A disc diode in a welding transformer is held by a permanent 22 kN clamp. The clamp is earthed, but it presses on a live copper face at about 10 V, so something must part the two. On the clamp's axis, the copper face is flat and reaches 24 mm above and below centre. The clamp's round steel pad is 46 mm across, with a 0.5 mm chamfer at its edge. An earthed frame surrounds them: its opening is 124 mm wide at the copper face, and narrows to 54 mm only 7 mm out from that face, around the back of the pad. A thermal switch 9 mm across sits on the copper, its centre 31 mm to one side of the clamp's axis. The insulation is tested at 500 V, and resin fills the opening afterwards. The clamp force must not fade over the years. The shop needs 300 a year.

The voltage is low and the pressure steady, so a thin, stiff disc is enough. The steel pad bears on a circle 45 mm across, 1,590 mm², and 22 kN gives 13.8 MPa. Phenolic laminate carries that easily across its plies.

I make the disc 1 mm thick. More would add nothing at 500 V, and a thin sheet has little height to lose by creep, so the clamp keeps its force.

At 48 mm across, the disc covers the copper face from top to bottom and stands out 1 mm all round the steel pad. It lies in the wide part of the frame's opening, 38 mm from the frame on each side and 2.5 mm from the thermal switch. That leaves room all round for the resin, which closes the short path around the edge. The disc is plain, with no hole, and is routed from sheet.

CAD program (CadQuery, mm):

```python
"""Pad insulator. Keeps the secondary off the diodes' clamp"""

import cadquery as cq

BARRIER_T = 1
DIODE_D = 44

d = DIODE_D + 4

result = cq.Workplane("XY").circle(d / 2).extrude(BARRIER_T)
```
